- One shaft for three places in a robot's wrist, 900 a year. Each turns in two ball bearings in a sleeve, between a dry belt room or reducer and a grease room.
- Datum: the outer face of the outboard bearing. Lengths run inward.
- Bearings, 20 mm bore: 0 to 12 mm and 42 to 54 mm. Between them a lip seal for a 25 mm shaft, from 15 to 22 mm.
- Outboard: a pulley or gear with a 19 mm bore and a 25 mm long hub, which bears on the bearing's inner ring; key 6 × 6 × 18.
- Inboard: a gear with a 16 mm bore and a 21 mm long hub, against the other inner ring, sometimes with a 0.5 mm shim; key 5 × 5 × 14.
- Both hubs are clamped by an M6 screw and washer in the shaft's end.
- The shaft is pushed in from the outboard side, through the seal.
- 9.6 N m at peak, 3,050 rpm. The inboard gear's teeth push with 450 N, 20 mm beyond the bearing.

The bearings ask for two 20 mm journals with shoulders 30 mm apart. The seal's 25 mm track fills the space between, so the track itself makes the outboard shoulder. At its inboard end it tapers over 4 mm to 23.6 mm, and this cone opens the lip as the shaft goes in. Its small end is also the inboard shoulder, and a 6004 bearing asks for at least 23.2 mm there. A cone down to 22.6 mm would be kinder to the lip, but 0.6 mm too small for the bearing. Instead, the edge of the small end is broken by 0.2 mm and polished for the lip. That leaves a flat shoulder of 23.2 mm, which may come out larger but not smaller.

Each journal stops short of its bearing's outer face, by 1.5 mm outboard and 0.5 mm inboard. The hubs therefore clamp the inner rings and not a step on the shaft. Both ends finish at least 1 mm inside their hubs, so the washers pull on the hubs. That makes the shaft 98 mm long.

Where its keyway starts, the tooth force bends the 16 mm end with 450 × 17 = 7.7 N m, about 24 MPa. C45 is ample, and its track can be hardened against the lip.

It is turned from bar and tapped at both ends, and the keyways are milled. The track is hardened, then track and journals are ground between centres so that they run true to each other. Plain tapped holes would give these centres no seats, so the mouth of each has a 60° countersink, 9.6 mm wide. It takes 3.1 mm of the 14 mm thread, and the 10.9 mm left is ample for an M6 screw in steel.

The model, in FreeCAD:

```python
"""Wrist shaft. Its axis is z, which runs outboard; z = 0 lies 16 mm inward of the outboard bearing's outer face."""

import FreeCAD as App
import Part
from FreeCAD import Vector
from math import hypot, radians, tan

LEAD = 0.5  # lead-in chamfer of seats and spigots
PITCH = {3: 0.5, 4: 0.7, 5: 0.8, 6: 1, 8: 1.25, 10: 1.5, 12: 1.75, 16: 2}
KEYS = {16: (5, 5, 3), 19: (6, 6, 3.5), 22: (6, 6, 3.5), 35: (10, 8, 5)}  # DIN 6885 by shaft: wide, high, sunk
PULLEY_LONG = 25
CARTRIDGE_THICK = 16
SLEEVE_LONG = 38
SHAFT_BEARING = (20, 42, 12)  # 6004
SHAFT_SEAL = (25, 35, 7)
GEAR_END_D = 16
GEAR_END = 21
MOTOR_KEY_LONG = 18


def tapped(d, mouth, floor):
    """A tapped hole on the axis, with its core drilled three pitches deeper than the thread."""
    way = Vector(0, 0, 1 if floor > mouth else -1)
    thread = Part.makeCylinder(d / 2, abs(floor - mouth), Vector(0, 0, mouth), way)
    core = Part.makeCylinder((d - PITCH[d]) / 2, 3 * PITCH[d], Vector(0, 0, floor), way)
    return thread.fuse(core)


def key_slot(shaft_d, long, middle):
    """A round-ended slot along z, sunk into the +x side of the shaft."""
    wide, _, sunk = KEYS[shaft_d]
    floor, half = shaft_d / 2 - sunk, (long - wide) / 2
    a = Vector(floor, -wide / 2, middle - half)
    b = Vector(floor, -wide / 2, middle + half)
    c = Vector(floor, wide / 2, middle + half)
    d = Vector(floor, wide / 2, middle - half)
    wire = Part.Wire([
        Part.LineSegment(a, b).toShape(),
        Part.Arc(b, Vector(floor, 0, middle + long / 2), c).toShape(),
        Part.LineSegment(c, d).toShape(),
        Part.Arc(d, Vector(floor, 0, middle - long / 2), a).toShape(),
    ])
    return Part.Face(wire).extrude(Vector(sunk, 0, 0))


def turn(profile):
    """Revolves (radius, height) points about z."""
    points = [Vector(r, 0, z) for r, z in profile]
    face = Part.Face(Part.makePolygon(points + points[:1]))
    return face.revolve(Vector(0, 0, 0), Vector(0, 0, 1), 360)


def broken(profile):
    """A turned profile in which a third number chamfers that corner."""
    points = []
    for k, (r, z, *size) in enumerate(profile):
        for other in (profile[k - 1], profile[(k + 1) % len(profile)]) if size else ():
            share = size[0] / hypot(other[0] - r, other[1] - z)
            points.append((r + (other[0] - r) * share, z + (other[1] - z) * share))
        points += [] if size else [(r, z)]
    return points


SHAFT_ENDS = (1 - SLEEVE_LONG - GEAR_END, CARTRIDGE_THICK + PULLEY_LONG - 1)
SHAFT_TRACK = (SHAFT_BEARING[2] - SLEEVE_LONG + 4, CARTRIDGE_THICK - SHAFT_BEARING[2])
SHAFT_CENTRE_D = 9.6  # 60 degree seats for the grinder's centres, in the mouths of the tapped holes
SHAFT_CENTRE_TIP = SHAFT_CENTRE_D / 2 / tan(radians(30))  # depth of the cone's tip, which falls within the tapped hole
# The inboard shoulder is flat out to 23.2, the least for a 6004; beyond that its edge is broken for the seal's lip
SHAFT_PROFILE = broken([(0, SHAFT_ENDS[0] + SHAFT_CENTRE_TIP), (SHAFT_CENTRE_D / 2, SHAFT_ENDS[0]),
                        (7.99, SHAFT_ENDS[0], LEAD), (7.99, 0.5 - SLEEVE_LONG), (10, 0.5 - SLEEVE_LONG, LEAD), (10, SHAFT_BEARING[2] - SLEEVE_LONG),
                        (11.8, SHAFT_BEARING[2] - SLEEVE_LONG, 0.2), (SHAFT_SEAL[0] / 2, SHAFT_TRACK[0]), (SHAFT_SEAL[0] / 2, SHAFT_TRACK[1]), (10, CARTRIDGE_THICK - SHAFT_BEARING[2]),
                        (10, CARTRIDGE_THICK - 1.5), (9.49, CARTRIDGE_THICK - 0.3), (9.49, SHAFT_ENDS[1], LEAD),
                        (SHAFT_CENTRE_D / 2, SHAFT_ENDS[1]), (0, SHAFT_ENDS[1] - SHAFT_CENTRE_TIP)])
SHAFT_KEYS = [(19, MOTOR_KEY_LONG, CARTRIDGE_THICK + 12), (GEAR_END_D, 14, -SLEEVE_LONG - 10)]  # shaft, length, middle
SHAFT_CUTS = [key_slot(*key) for key in SHAFT_KEYS]
SHAFT_THREADS = [tapped(6, SHAFT_ENDS[0], SHAFT_ENDS[0] + 14), tapped(6, SHAFT_ENDS[1], SHAFT_ENDS[1] - 14)]

result = turn(SHAFT_PROFILE)
for tool in SHAFT_CUTS + SHAFT_THREADS:
    result = result.cut(tool)

Part.show(result)
```
